A dry friction clutch protects a robot's flipper drive when it lands hard. It slips at 130 N m. This part is the pressure plate that squeezes the outer lining.

About the clutch axis, in mm:

- The lining is a ring, 48 inside and 64 outside. It bears on one face of the plate.
- Twelve shoulder screws, 6 in diameter, stand on a 73 circle, the first at 15°. They pass through the plate and hold it against turning.
- A stack of disc springs sits round each screw on the other face, 12.5 across, pressing with 640 N.
- A rotating neck, 30 across, passes through the middle.
- The hull leaves a round space of 87.

Half of the slip torque goes through this plate. It must follow the lining as that wears. Lining dust is present, oil is not. Yearly need: 300.

Twelve springs press with 7,680 N in all, on a circle 8.5 mm outside the lining's mean radius. That tries to dish the plate and load only the lining's edge. I therefore use 42CrMo4 steel, 3 mm thick; aluminium of the same thickness would dish about three times as far. Even in steel, a flat plate isn't stiff enough: it dishes by about 1°, which opens a gap of 0.15 mm at the lining's bore and leaves only the outer edge loaded. The plate therefore has a 2° cone, with its bore 0.7 mm nearer the lining than its rim, which the springs press flat. That puts about 480 MPa on the bore's edge, so the steel is quenched and tempered.

The blank is flat and all its edges run straight through, so a laser cuts the whole outline. Tumbling then takes off the burrs that could catch the lining or the screws. The cone is pressed and the steel hardened after that.

The outside is 86 mm, which leaves 0.5 mm all round in the hull. The springs need that size: they reach out to 85.5 mm, so their rims would overhang an 84 mm plate by 0.75 mm. The 46 mm bore is smaller than the lining's, so the lining is backed over its whole width, and it clears the neck by 8 mm.

The screw holes are 6.2 mm. That lets the plate slide along the shoulders as the lining wears, while they pass on 65 N m, about 150 N each.

CAD program (FreeCAD, mm):

```python
"""Clutch plate."""

import math
import FreeCAD as App
import Part
from FreeCAD import Vector

CLUTCH_D = 86  # the springs reach out to 85.5
CLUTCH_PCD = 73
CLUTCH_T = 3
CONE = 0.7  # the rim's rise over the bore, 2 degrees; drawn free, and pressed flat by the springs
LINING = (48, 64)  # bore and outside
SHOULDER_SCREW_D = 6  # ISO 7379


def circle_of(pcd, count, start=0):
    """Points evenly spaced on a bolt circle."""
    return [polar(pcd / 2, start + k * 360 / count) for k in range(count)]


def polar(radius, degrees):
    return radius * math.cos(math.radians(degrees)), radius * math.sin(math.radians(degrees))


CLUTCH_SCREWS = circle_of(CLUTCH_PCD, 12, 15)

bore, rim = LINING[0] / 2 - 1, CLUTCH_D / 2
# the lower face bears on the lining
profile = Part.makePolygon([
    Vector(bore, 0, 0),
    Vector(rim, 0, CONE),
    Vector(rim, 0, CONE + CLUTCH_T),
    Vector(bore, 0, CLUTCH_T),
    Vector(bore, 0, 0),
])
plate = Part.Face(profile).revolve(Vector(0, 0, 0), Vector(0, 0, 1), 360)
holes = [Part.makeCylinder((SHOULDER_SCREW_D + 0.2) / 2, CONE + CLUTCH_T, Vector(x, y, 0))
         for x, y in CLUTCH_SCREWS]
plate = plate.cut(holes)

result = plate
Part.show(result)
```
